A panel supports the pilot's back in a walking exoskeleton. Heights are from the hip axis. A flat metal stay lies behind its upper part, and 10 mm spacer sleeves come through both at ±62 mm, 272 mm high, and ±66 mm, 244 mm high. Two more sleeves, at ±22 mm and 118 mm, hold its lower end; their spacers are cut to suit the panel. Four 4 mm rivets at ±26 mm, 338 and 366 mm high, fix a chest band whose pull the stay takes. In front go 8 mm back pads above, and below them a 3 mm pelvic band with a 10 mm pad, which should end up slightly behind the back pads. Leaning back, the pilot presses with about 300 N. One a year.

The stay carries the chest band's pull, so the panel only has to spread the back's pressure. That suits 4 mm ABS sheet, cut flat, then warmed and laid over a simple former; one piece doesn't justify a mould.

It is 156 mm wide and runs from 88 to 380 mm, past the highest rivets and the lowest sleeves.

Band and pad below are 13 mm thick together, against 8 mm for the back pads. On a flat panel the pelvis would be pushed 5 mm forward of the back. So the panel steps back by 11 mm, which leaves the lower pad 6 mm behind. The step is two opposite bends of 11° with 34 mm between them, at radii of 120 mm, so there is no ridge to feel through the pads.

The sleeve holes are 10.3 mm, so the screws clamp on metal and the ABS isn't crushed. The corners are rounded to 10 mm.

The model, in build123d:

```python
"""Back panel. Its origin lies on the middle line of its rear face, 272 mm above the hip axis; x points down, y to the pilot's left and z forward."""

import math
from build123d import *

DRILL_POINT = 140


def both(*points):
    """Each point and its mirror image across the middle line."""
    return [(s * x, y) for x, y in points for s in (1, -1)]


PANEL_SHEET = 4
PANEL_HALF = 78
PANEL_BOTTOM = 88
PANEL_KINK = 232
PANEL_TOP = 380
PANEL_BEND = (11, 120)
PANEL_SCREWS = both((62, 272), (66, 244))
BAND_SCREWS = both((22, 118))
SLEEVE_D = 10
BANDS = {"Chest": {"z": 352, "width": 54, "half": 140, "r": 100, "end": 31, "strap": 352}, "Pelvic": {"z": 118, "width": 64, "half": 150, "r": 100, "end": 35, "strap": 122}}
AXES = {"x": Vector(1, 0, 0), "y": Vector(0, 1, 0), "z": Vector(0, 0, 1)}


def plane_at(axis, at):
    """Sketches lie as (y, z) on x, as (x, z) on y and as (x, y) on z."""
    return {"x": Plane.YZ.offset(at), "y": Plane.XZ.offset(-at), "z": Plane.XY.offset(at)}[axis]


def outline(corners, radius=0):
    """A polygon; a third number rounds that corner."""
    points, edges, ends = [Vector(c[0], c[1]) for c in corners], [], []
    for k, corner in enumerate(corners):
        r, p = corner[2] if len(corner) > 2 else radius, points[k]
        a, b = (points[k - 1] - p).normalized(), (points[(k + 1) % len(points)] - p).normalized()
        half = math.acos(max(-1, min(1, a.dot(b)))) / 2
        ends.append((p + a * (r / math.tan(half)), p + b * (r / math.tan(half))))
        if r:
            edges.append(Edge.make_three_point_arc(ends[-1][0], p + (a + b).normalized() * (r / math.sin(half) - r), ends[-1][1]))
    edges += [Edge.make_line(ends[k - 1][1], ends[k][0]) for k in range(len(ends)) if (ends[k - 1][1] - ends[k][0]).length > 1e-6]
    face = Face(Wire(edges))
    return Sketch([face if face.normal_at().Z > 0 else -face])


def pad(sketch, start, end, axis="z", mode=Mode.ADD):
    extrude(plane_at(axis, min(start, end)) * sketch, abs(end - start), dir=AXES[axis], mode=mode)


def bored(profile, places, point=False):
    """Holes of (diameter, depth) steps from their mouths; point: they end in the drill's point."""
    d, depth = profile[-1]
    tip = depth + point * d / 2 / math.tan(math.radians(DRILL_POINT / 2))
    section = Plane.XZ * outline([(0, 0), *[(d / 2, -z) for d, z in profile], (0, -tip)])
    cutter = Solid.revolve(section.face(), 360, Axis.Z)
    add([place * cutter for place in places], mode=Mode.SUBTRACT)


def drilled(d, depth, places, point=False):
    bored([(d, 0), (d, depth)], places, point)


class Strip:
    """A strip of sheet that lies on z = 0 about its origin. ahead and behind: lengths and (angle, inner radius) bends toward +x and -x."""

    def __init__(self, sheet, width, ahead, behind=None, holes=(), corner=0, k=0.5):
        self.sheet, self.width, self.holes, self.corner, self.k = sheet, width, holes, corner, k
        self.ways = {1: ahead, -1: behind or ahead}

    def length(self, leg):
        return abs(math.radians(leg[0])) * (leg[1] + self.k * self.sheet) if isinstance(leg, tuple) else leg

    def reach(self, way):
        return sum(map(self.length, self.ways[way]))

    def at(self, flat, across=0, lift=0):
        """The place so far along the flat blank, on the underside, with z into the sheet."""
        way, left, place = 1 if flat >= 0 else -1, abs(flat), Location()
        for leg in self.ways[way]:
            run = min(left, self.length(leg))
            if isinstance(leg, tuple):
                centre = leg[1] + self.sheet if leg[0] > 0 else -leg[1]
                place = place * Pos(0, 0, centre) * Rot(0, -way * leg[0] * run / self.length(leg), 0) * Pos(0, 0, -centre)
            else:
                place = place * Pos(way * run, 0, 0)
            left -= run
        return place * Pos(0, across, lift)

    def section(self):
        legs, flat, edges = [*self.ways[-1][:0:-1], self.ways[-1][0] + self.ways[1][0], *self.ways[1][1:]], -self.reach(-1), []
        point = lambda s, lift: (self.at(s, 0, lift).position.X, self.at(s, 0, lift).position.Z)
        edges += [Edge.make_line(point(s, 0), point(s, self.sheet)) for s in (flat, self.reach(1))]
        for leg in legs:
            for lift in (0, self.sheet):
                a, b, c = (point(flat + self.length(leg) * k, lift) for k in (0, 0.5, 1))
                edges.append(Edge.make_three_point_arc(a, b, c) if isinstance(leg, tuple) else Edge.make_line(a, c))
            flat += self.length(leg)
        return Sketch([Face(Wire(edges))])


PANEL_ORIGIN = PANEL_SCREWS[0][1]
PANEL_RUN = [PANEL_ORIGIN - PANEL_KINK, (-PANEL_BEND[0], PANEL_BEND[1]), 34, (PANEL_BEND[0], PANEL_BEND[1])]


def panel_strip():
    """Down is ahead; it steps back under the small of the back."""
    strip = Strip(PANEL_SHEET, 2 * PANEL_HALF, [*PANEL_RUN, 1], [PANEL_TOP - PANEL_ORIGIN], corner=10)
    low = strip.at(strip.reach(1)).position
    strip.ways[1][-1] += round(PANEL_ORIGIN - PANEL_BOTTOM - low.X)
    strip.step, strip.flat = -low.Z, lambda z: strip.reach(1) - (strip.at(strip.reach(1)).position.X - (PANEL_ORIGIN - z))
    strip.holes = [(PANEL_ORIGIN - z, y, SLEEVE_D + 0.3) for y, z in PANEL_SCREWS] + [(strip.flat(z), y, SLEEVE_D + 0.3) for y, z in BAND_SCREWS] + [(PANEL_ORIGIN - BANDS["Chest"]["z"] + k, y, 4.1) for y, k in BAND_RIVETS]
    return strip


BAND_RIVETS = both((26, 14), (26, -14))
BACK_PANEL = panel_strip()


def point(frame, *p):
    return [round(v, 4) for v in (frame * Pos(*p)).position]


strip = BACK_PANEL

with BuildPart() as part:
    pad(strip.section(), -strip.width / 2, strip.width / 2, "y")
    if strip.corner:
        tips = [strip.at(way * strip.reach(way), side * strip.width / 2, strip.sheet / 2).position for way in (1, -1) for side in (1, -1)]
        fillet([e for e in part.edges() if any((e.center() - tip).length < 0.01 for tip in tips)], strip.corner)
    for flat, across, d in strip.holes:
        drilled(d, strip.sheet + 2, [strip.at(flat, across, strip.sheet + 1)])

result = part.part
```
